- One side of a drone's tilting motor bracket turns on this part; a servo holds the other side, 45 mm away.
- Datum: outer face of the fixed lug.
- Lug: aluminium, 5 mm thick, tapped M3 through. The servo's case lies 0.4 mm behind it, so nothing may stick out there.
- On the lug's face: a steel shim 4 x 5.6 mm, 0.5 mm thick, then a flanged ball bearing 4 x 9 x 4 mm. Its inner ring is 5.6 mm across, and its outer ring starts at 6.6 mm and turns with the bracket.
- The part must locate the inner ring and keep it from sliding off, without squeezing the bearing.
- Load: 13 N from thrust and 20 N from the spinning rotor when it tilts fast, so allow 35 N across the pin.
- Tilt: 100°, all day, with vibration and some rain.
- 80 a year.

A plain M3 screw would leave the 4 mm bearing loose and could clamp it. A shoulder screw does neither. It is turned from stainless 303, which cuts cleanly and stands rain.

The journal is 3.99 mm across and 4.5 mm long, exactly shim plus bearing. The shoulder seats on the lug, and the head just meets the inner ring. At 6 mm the head covers that ring's 5.6 mm but stays inside the outer ring's 6.6 mm, so it never rubs.

Thread and relief reach 4.8 mm into the 5 mm lug and stop short of the servo. The relief, 2.3 mm across, lets the shoulder seat fully and is the weakest section. Even without the shoulder's support it sees 35 x 3.8 / 1.19 mm³ = 112 MPa, about half the yield strength.

The head is 2 mm high with a slot 1 mm wide and 1 mm deep. Threadlocker holds the pin against vibration.

The model, in build123d:

```python
"""Pivot pin."""

from functools import cache
from build123d import *

ADD = Mode.ADD
CUT = Mode.SUBTRACT
BEARING_BORE = 4
BEARING_W = 4
SHIM = 0.5
PIN_THREAD, PIN_RELIEF, PIN_RELIEF_D, PIN_HEAD, PIN_HEAD_H, PIN_SLOT, PIN_PLAY = 4.8, 1.3, 2.3, 6, 2, 1, 0.01


def block(x, y, z, mode=ADD, at=Location()):
    """A box between two values on each axis."""
    with Locations(at * Pos(min(x), min(y), min(z))):
        Box(abs(x[1] - x[0]), abs(y[1] - y[0]), abs(z[1] - z[0]), align=Align.MIN, mode=mode)


def barrel(d, start, end, mode=ADD, at=Location()):
    """A cylinder between two points."""
    way = Vector(end) - Vector(start)
    with Locations(at * Plane(start, z_dir=way).location):
        Cylinder(d / 2, way.length, align=(Align.CENTER, Align.CENTER, Align.MIN), mode=mode)


def post(d, z0, z1, mode=ADD, xy=(0, 0), at=Location()):
    barrel(d, (*xy, z0), (*xy, z1), mode, at)


def about(middle, size):
    return (middle - size / 2, middle + size / 2)


@cache
def make_pivot_pin():
    """A shoulder screw: z = 0 at the shoulder, the thread below."""
    journal = BEARING_W + SHIM
    with BuildPart() as pin:
        post(3, -PIN_THREAD, -PIN_RELIEF)
        chamfer(pin.edges().sort_by(Axis.Z)[0], 0.4)
        post(PIN_RELIEF_D, -PIN_RELIEF, 0)
        post(BEARING_BORE - PIN_PLAY, 0, journal)
        chamfer([e for e in pin.edges().filter_by(GeomType.CIRCLE) if e.radius > 1.9 and abs(e.arc_center.Z) < 0.01], 0.2)
        post(PIN_HEAD, journal, journal + PIN_HEAD_H)
        chamfer(pin.edges().filter_by(GeomType.CIRCLE).sort_by(Axis.Z)[-1], 0.3)
        block(about(0, PIN_SLOT), (-PIN_HEAD, PIN_HEAD), (journal + PIN_HEAD_H / 2, journal + PIN_HEAD_H), CUT)
    return pin.part


result = make_pivot_pin()
```
